The last gear of a robot's drive is bolted to the side of its wheel. It has 45 straight bevel teeth and meets a hardened 15-tooth pinion at 90°: module 1.5 at the large end, 20°, profile shift +0.1. The pinion's teeth lie between 27.2 and 35 mm from the point where the axes cross. Use that point as the datum, and measure along the wheel's axis.

The wheel's seat is at 16 mm. A ball bearing, 28.575 mm across, sticks out of it to 13.5 mm. Six #10-32 threads lie on a 19.8 mm radius; button heads are 9.2 mm across and 2.6 mm high. A fixed pad reaches in to 9.6 mm from the datum, within 25 mm of the wheel's axis. The wheel's rim allows 41 mm radius.

The tread slips at 10 N m. The gear runs greased and open near the floor, reversing often. 1,500 a year. We have no bevel gear generator.

Without a generator, the teeth are milled: a ball mill opens each gap and a slim end mill finishes the flanks. The 16MnCr5 blank is turned first and case-hardened after milling.

The teeth run from 26.5 to 34 mm radius, opposite the pinion's. At the mean radius 10 N m makes 330 N. The profile shift is -0.1 to match the pinion, the tips are eased by 0.015 mm, and the gaps are cut 0.15 mm wider for backlash.

Inside the teeth the gear is hollowed to a web 2.5 mm thick, from 16 to 13.5 mm. The screw heads then end at 10.9 mm, which clears the fixed pad by 1.3 mm.

The bore is ground to 28.6 mm and centres on the projecting bearing, so gear and wheel share one axis. The six screws therefore only clamp; 10 N m is 84 N on each at their radius. A 1 mm blend joins web and teeth.

CAD program (FreeCAD, mm):

```python
"""Bevel gear."""

import FreeCAD as App
import Part
from FreeCAD import Vector
from math import acos, asin, atan, cos, degrees, hypot, pi, radians, sin, tan


def polar(radius, angle, centre=(0, 0)):
    return (centre[0] + radius * cos(radians(angle)), centre[1] + radius * sin(radians(angle)))


NO_10_CLEAR = 5.1  # #10-32
R8_D = 28.575  # ball bearing R8-2RS 1/2 x 1-1/8 x 5/16 in
LEAD = 0.4  # lead-in chamfer of bores, seats and shaft ends
SLIP = 0.05  # play of a locating tongue or spigot
PRESSURE_ANGLE = 20
BEVEL_MODULE, BEVEL_PINION_TEETH, BEVEL_GEAR_TEETH = 1.5, 15, 45
BEVEL_SHIFT = 0.1
BEVEL_BACKLASH = 0.15
GEAR_DEDENDUM = 1.2
TIP_RELIEF, RELIEF_DEPTH = 0.015, 0.45  # the tips are eased, so that they enter the mesh without digging in
BEVEL_TOE_R, BEVEL_HEEL_R = 26.5, 34
BEVEL_WEB, BEVEL_BACK = 13.5, 16  # the gear's faces, from the apex
BEVEL_BOLT_R, BEVEL_BOLTS, BEVEL_BLEND = 19.8, 6, 1
BEVEL_BOLT_PLACES = [polar(BEVEL_BOLT_R, 360 / BEVEL_BOLTS * k) for k in range(BEVEL_BOLTS)]

AXIS = Vector(0, 0, 1)


def half_section(points):
    """What is revolved about Z, from (radius, height) corners."""
    corners = [Vector(r, 0, z) for r, z in points]
    return Part.Face(Part.makePolygon(corners + corners[:1]))


def mouth(d, z, way=1):
    """The lead-in chamfer of a bore of diameter d in a face at z that looks up (1) or down (-1)."""
    return half_section([(0, z), (d / 2 + LEAD, z), (d / 2, z - way * LEAD), (0, z - way * LEAD)])


CONE = BEVEL_MODULE * hypot(BEVEL_PINION_TEETH, BEVEL_GEAR_TEETH) / 2
GEAR_ANGLE = atan(BEVEL_GEAR_TEETH / BEVEL_PINION_TEETH)
GEAR_SHIFT = -BEVEL_SHIFT


def on_back_cone(across, rise):
    """A point of the heel in the gear's coordinates: across the gap on +X, and above the pitch cone."""
    return Vector(CONE * sin(GEAR_ANGLE) + rise * cos(GEAR_ANGLE), across, rise * sin(GEAR_ANGLE) - CONE * cos(GEAR_ANGLE))


def tip_slope():
    """Radius of the tip cone for each millimetre from the apex."""
    tip = on_back_cone(0, BEVEL_MODULE * (1 + GEAR_SHIFT))
    return -tip.x / tip.z


def bevel_flank():
    """One flank of the gap on +X, at the heel, from the bottom up: points of a spherical involute."""
    alpha = radians(PRESSURE_ANGLE)
    base = asin(sin(GEAR_ANGLE) * cos(alpha))

    def roll(rise):
        return acos(min(cos(GEAR_ANGLE + atan(rise / CONE)) / cos(base), 1))

    def unwound(rolled):
        return rolled / sin(base) - atan(tan(rolled) / sin(base))

    half_gap = (pi / 2 - 2 * GEAR_SHIFT * tan(alpha) + BEVEL_BACKLASH / BEVEL_MODULE) / BEVEL_GEAR_TEETH - unwound(roll(0))
    low, high = (roll(BEVEL_MODULE * (GEAR_SHIFT + rise)) for rise in (-1, 1.15))
    points = []
    for rolled in (low + (high - low) * (k / 8) ** 0.7 for k in range(9)):
        slant = acos(cos(rolled) * cos(base))
        reach = CONE / cos(slant - GEAR_ANGLE)
        eased = max(reach * sin(slant - GEAR_ANGLE) - BEVEL_MODULE * (GEAR_SHIFT + 1) + RELIEF_DEPTH, 0) / RELIEF_DEPTH
        radius = reach * sin(slant)
        x, y = polar(radius, degrees(half_gap + unwound(rolled) + TIP_RELIEF * eased ** 2 / radius))
        points.append(Vector(x, y, -reach * cos(slant)))
    return [p * (CONE ** 2 / p.dot(on_back_cone(0, 0))) for p in points]


def bevel_root():
    return on_back_cone(0, BEVEL_MODULE * (GEAR_SHIFT - GEAR_DEDENDUM))


def spline(points):
    curve = Part.BSplineCurve()
    curve.interpolate(points)
    return curve.toShape()


def bevel_cutter():
    """A tooth gap: its outline at the heel, drawn toward the apex."""
    sections = []
    for size in (0.75, 1.15):
        left, right = ([Vector(p.x, side * p.y, p.z) * size for p in bevel_flank()] for side in (-1, 1))
        top = on_back_cone(0, 2.5 * BEVEL_MODULE) * size
        sections.append(Part.Wire([
            spline(left),
            Part.LineSegment(left[-1], top).toShape(),
            Part.LineSegment(top, right[-1]).toShape(),
            spline(right),
            Part.Arc(right[0], bevel_root() * size, left[0]).toShape(),
        ]))
    return Part.makeLoft(sections, True, True)


BEVEL_BORE = R8_D + SLIP / 2  # pilots on the wheel bearing
BEVEL_RECESS = [(BEVEL_TOE_R - BEVEL_BLEND, -BEVEL_WEB), (BEVEL_TOE_R, BEVEL_BLEND - BEVEL_WEB)]

slope = tip_slope()
gear = half_section([(BEVEL_BORE / 2, -BEVEL_WEB), *BEVEL_RECESS, (BEVEL_TOE_R, -BEVEL_TOE_R / slope), (BEVEL_HEEL_R, -BEVEL_HEEL_R / slope),
                     (BEVEL_HEEL_R, -BEVEL_BACK), (BEVEL_BORE / 2, -BEVEL_BACK)]).revolve(Vector(), AXIS, 360)
gear = gear.cut(mouth(BEVEL_BORE, -BEVEL_BACK, -1).revolve(Vector(), AXIS, 360))
gap = bevel_cutter()
gear = gear.cut([gap.rotated(Vector(), AXIS, 360 / BEVEL_GEAR_TEETH * k) for k in range(BEVEL_GEAR_TEETH)])
gear = gear.cut([Part.makeCylinder(NO_10_CLEAR / 2, BEVEL_BACK, Vector(x, y, -BEVEL_BACK)) for x, y in BEVEL_BOLT_PLACES])

result = gear
Part.show(result)
```
